Please design the tube that feeds nitrogen from a shut-off valve into an electric gas heater. The warmed gas later dries silicon wafers, so the tube must not shed particles or give anything off.

The valve's outlet socket faces up, and its floor is the datum. The heater's inlet socket faces down. Its floor lies 80 mm above the datum, 20 mm to the left and 71.5 mm to the rear. Both are compression sockets for 8 mm tube that grip 12 mm of it, and the tube must enter them straight.

Pressure is 3 bar. The gas arrives at room temperature, but the heater's own body can reach 90 °C before its thermostat cuts out. Nothing moves in service. The space behind the valves is damp, with traces of dilute ammonia, peroxide and acid.

We build 20 stations a year with one such tube in each.

The sockets face each other but stand √(20² + 71.5²) = 74 mm out of line, with only 80 - 2 x 12 = 56 mm of height between their grips. A crank with two right-angle bends fits that: 40 mm up, 74 mm across, 40 mm up.

The crossing lies at half height, so both ends get the same room. Each 40 mm leg holds 12 mm of grip, 18 mm of bend and 10 mm of straight tube between them. The bend radius is therefore 18 mm, and 28 mm would be the most that fits.

PFA is clean enough for gas that reaches the wafer, stands the chemicals, and has strength to spare next to a fitting at 90 °C. With 8 mm outside and a 1 mm wall, 3 bar gives 0.3 x 7/2 = 1 MPa.

Forming the bends hot sets them for good. A tube this short, bent cold, would push hard sideways on both fittings. The cut length is 154 - 2 x 7.7 = 139 mm.

CAD program (build123d, mm):

```python
"""Cold nitrogen tube."""

from build123d import *

WALL = 10  # polypropylene sheet
HALF = 600
INSIDE = HALF - WALL
DEPTH = 1100
BASE = 60  # skirt over the floor
RIM = BASE + 885
DECK = RIM - 55
BACK_Y = 880
PLENUM_Y = 780
VALVE_PLATE_Y = 800
DRAIN_Z = 200
ARM_X, ARM_Y, BAR_Z = -438, 690, 1039
BAR_TAIL = 55
PLUG_HEAD = 3
TUBING, TUBING_BEND, LOOP_DROP = (8, 1), 18, 50  # PFA 8 x 6
FITTING_H, FITTING_GRIP = 32, 12
VALVE_L = 100
VALVE_AXIS = 27
VALVE_X, VALVE_Z = -458, (1297, 1191)
SIDE_VALVE_Y, SIDE_VALVE_Z = 600, 1232
VALVE_Y = PLENUM_Y - WALL - VALVE_AXIS
SIDE_VALVE_X = -INSIDE + WALL + VALVE_AXIS
UNION_H = 26
UNION_TAIL = 32
UNIONS = {"chemical in": (-380, 772), "water in": (-380, VALVE_Y), "nitrogen in": (-566, 636),
          "chemical out": (-562, 758), "water out": (-566, 724), "nitrogen out": (-568, ARM_Y)}  # with room for a spanner
RINSER_Y = 242
HEADER_X, FEED_Z, FEED_END = 555, 590, BACK_Y + 30
FEEDS = {"spray": (HEADER_X, RINSER_Y), "fill": (320, 330), "holding": (250, 700)}  # where each feed pipe turns up
LINE_OFF, LINK = 20, 55  # the lines' axes over the valve plate; a straight link between two fittings
FRONT_LINE, REAR_LINE = VALVE_PLATE_Y - LINE_OFF, VALVE_PLATE_Y + WALL + LINE_OFF
LINE_PITCH = 75
PILOT_Z = 480
PILOT_HALF = 42
LINE_X = {name: -455 + LINE_PITCH * k for k, name in enumerate(("nitrogen", "first chemical", "second chemical", "water", "spray", "fill", "holding"))}
INLET_VALVE = (-135, 240)  # it lies level under the manifold, and shuts all the water off
TEE_HALF, FILTER_HALF, HEATER_HALF, REGULATOR_HALF, CHECK_VALVE_H, SWIVEL_H = 28, 50, 112, 20, 46, 36
FITTING_FLOOR = FITTING_H - FITTING_GRIP
CHEMICAL_TEE_Z = PILOT_Z + PILOT_HALF + LINK + TEE_HALF - 2 * FITTING_GRIP
FILTERS = [(LINE_X["nitrogen"], PILOT_Z - PILOT_HALF - LINK - FILTER_HALF + 2 * FITTING_GRIP),
           (LINE_X["first chemical"], CHEMICAL_TEE_Z + TEE_HALF + LINK + FILTER_HALF - 2 * FITTING_GRIP)]
WATER_BLOCK = ((LINE_X["water"] + LINE_X["holding"]) / 2, PILOT_Z - PILOT_HALF + FITTING_GRIP - LINK - FITTING_FLOOR - LINE_OFF)
GAS_REGULATOR = (-375, 570)
GAS_VALVE = (LINE_X["nitrogen"], 290)
MIXER_SQ = 50
MIXER_H = 44
MIXER_Z = 791
HEATER_AT, HEATER_OFF, HEATER_AXIS, HEAT_SHIELD = (-475, 690), 50, 40, (120, 230, 1.52)
SHIELD_Y = VALVE_PLATE_Y + WALL + HEATER_OFF
TANK_LINES = {"holding": 970, "fill": 995, "spray": 1020}  # y at which each crosses the chase
INLETS = {"water": (INLET_VALVE[0] + 80, INLET_VALVE[1]), "return": (LINE_X["holding"], DRAIN_Z), "nitrogen": (LINE_X["nitrogen"], DRAIN_Z), "air": (160, 1090)}
CUT = Mode.SUBTRACT


def tube_routes():
    """The corners of each formed tube, from the floor of one fitting to the floor of the next."""
    port, deck = VALVE_L / 2 + FITTING_H - FITTING_GRIP, DECK + UNION_H - FITTING_GRIP
    upper, lower = VALVE_Z
    down = {name: [(*at, deck + 32), (*at, deck)] for name, at in UNIONS.items()}
    tail, turn = ARM_X - BAR_TAIL - FITTING_H, deck + 36
    return {
        "Chemical supply tube": [(VALVE_X + port, VALVE_Y, upper), (-340, VALVE_Y, upper), (-300, 764, 1040), (-298, UNIONS["chemical in"][1], turn),
                                 (*UNIONS["chemical in"], turn), down["chemical in"][1]],
        "Water supply tube": [(VALVE_X + port, VALVE_Y, lower), (-338, VALVE_Y, lower), (-306, VALVE_Y, 1040), (-304, VALVE_Y, turn), (*UNIONS["water in"], turn), down["water in"][1]],
        "Chemical delivery tube": [(VALVE_X - port, VALVE_Y, upper), (UNIONS["chemical out"][0], VALVE_Y, upper), (*UNIONS["chemical out"], lower + 40), down["chemical out"][1]],
        "Water delivery tube": [(VALVE_X - port, VALVE_Y, lower), (UNIONS["water out"][0], VALVE_Y, lower), (*UNIONS["water out"], lower - 90), down["water out"][1]],
        # it passes behind the light curtain's last beam
        "Nitrogen supply tube": [(SIDE_VALVE_X, SIDE_VALVE_Y - port, SIDE_VALVE_Z), (SIDE_VALVE_X, 484, SIDE_VALVE_Z), (-543, 496, 1165), (-543, 590, 1075), *down["nitrogen in"]],
        "Nitrogen delivery tube": [(SIDE_VALVE_X, SIDE_VALVE_Y + port, SIDE_VALVE_Z), (SIDE_VALVE_X, 706, SIDE_VALVE_Z), (*UNIONS["nitrogen out"], 1120), down["nitrogen out"][1]],
        # back under the bar and down the air table's hollow shaft, so that nothing bends as the arm swings
        "Bar feed tube": [(tail + FITTING_GRIP, ARM_Y, BAR_Z), (tail - TUBING_BEND - 5, ARM_Y, BAR_Z), (tail - TUBING_BEND - 5, ARM_Y, BAR_Z - LOOP_DROP),
                          (ARM_X, ARM_Y, BAR_Z - LOOP_DROP), (ARM_X, ARM_Y, MIXER_Z + MIXER_H + SWIVEL_H - FITTING_GRIP)],
    }


def hidden_routes():
    """The same for the lines under the deck"""
    grip, mixer = FITTING_GRIP, MIXER_Z + MIXER_H / 2
    deck, wall, check = DECK - UNION_TAIL + grip, DEPTH - UNION_TAIL + grip, CHECK_VALVE_H - grip
    valve, turn = PILOT_Z + PILOT_HALF - grip, 2 * TUBING_BEND
    heater = (HEATER_AT[0], SHIELD_Y + HEAT_SHIELD[2] + HEATER_AXIS)
    line = {name: (x, REAR_LINE) for name, x in LINE_X.items()}

    def crank(start, z0, across, end, z1):
        return [(*start, z0), (*start, across), (*end, across), (*end, z1)]

    def to_tank(name):
        x, y = FEEDS[name][0], TANK_LINES[name]
        return [(*line[name], valve), (*line[name], FEED_Z), (LINE_X[name], y, FEED_Z), (x, y, FEED_Z), (x, FEED_END + PLUG_HEAD + FITTING_FLOOR, FEED_Z)]

    (gas, gas_z), (inlet_x, inlet_z) = GAS_VALVE, INLET_VALVE
    return {
        "Water inlet tube": [(INLETS["water"][0], wall, inlet_z), (INLETS["water"][0], REAR_LINE, inlet_z), (inlet_x + PILOT_HALF - grip, REAR_LINE, inlet_z)],
        "Manifold feed tube": [(inlet_x - PILOT_HALF + grip, REAR_LINE, inlet_z), (*line["water"], inlet_z), (*line["water"], WATER_BLOCK[1] - LINE_OFF - FITTING_FLOOR)],
        "Water loop tube": [(LINE_X["holding"], wall, DRAIN_Z), (*line["holding"], DRAIN_Z), (*line["holding"], WATER_BLOCK[1] - LINE_OFF - check)],
        "Water riser tube": crank(line["water"], valve, 760, UNIONS["water in"], deck),
        "Spray line tube": to_tank("spray"),
        "Fill line tube": to_tank("fill"),
        "Holding line tube": to_tank("holding"),
        "Chemical branch tube": [(*line["second chemical"], valve), (*line["second chemical"], CHEMICAL_TEE_Z), (LINE_X["first chemical"] + TEE_HALF - grip, REAR_LINE, CHEMICAL_TEE_Z)],
        "Chemical riser tube": crank(line["first chemical"], FILTERS[1][1] + FILTER_HALF - grip, 790, UNIONS["chemical in"], deck),
        "Nitrogen inlet tube": [(gas, wall, DRAIN_Z), (gas, REAR_LINE + TEE_HALF - grip, DRAIN_Z)],
        "Nitrogen branch tube": [(*line["nitrogen"], DRAIN_Z + TEE_HALF - grip), (*line["nitrogen"], FILTERS[0][1] - FILTER_HALF + grip)],
        "Gas valve tube": [(gas, REAR_LINE - TEE_HALF + grip, DRAIN_Z), (gas, FRONT_LINE, DRAIN_Z), (gas, FRONT_LINE, gas_z - PILOT_HALF + grip)],
        "Regulator feed tube": [(gas, FRONT_LINE, gas_z + PILOT_HALF - grip), (gas, FRONT_LINE, GAS_REGULATOR[1]),
                                (GAS_REGULATOR[0] - REGULATOR_HALF - FITTING_FLOOR, FRONT_LINE, GAS_REGULATOR[1])],
        "Cold nitrogen tube": crank(line["nitrogen"], valve, 550, heater, HEATER_AT[1] - HEATER_HALF + grip),
        "Warm nitrogen tube": crank(heater, HEATER_AT[1] + HEATER_HALF - grip, deck - turn, UNIONS["nitrogen in"], deck),
        "Chemical mixing tube": crank(UNIONS["chemical out"], deck, MIXER_Z - check - turn, (ARM_X, ARM_Y), MIXER_Z - check),
        "Water mixing tube": [(*UNIONS["water out"], deck), (*UNIONS["water out"], mixer), (ARM_X, 796, mixer), (ARM_X, ARM_Y + MIXER_SQ / 2 + check, mixer)],
        "Nitrogen mixing tube": [(*UNIONS["nitrogen out"], deck), (*UNIONS["nitrogen out"], mixer), (ARM_X - MIXER_SQ / 2 - check, ARM_Y, mixer)],
    }


DECK_ROUTES, HIDDEN_ROUTES = tube_routes(), hidden_routes()
ROUTES = DECK_ROUTES | HIDDEN_ROUTES
name = "Cold nitrogen tube"

points = [Vector(p) - Vector(ROUTES[name][0]) for p in ROUTES[name]]
with BuildPart() as tube:
    with BuildLine() as path:
        FilletPolyline(*points, radius=TUBING_BEND) if len(points) > 2 else Line(*points)
    with BuildSketch(Plane((0, 0, 0), z_dir=points[1])):
        Circle(TUBING[0] / 2)
        Circle(TUBING[0] / 2 - TUBING[1], mode=CUT)
    sweep(path=path.line)

result = tube.part
```
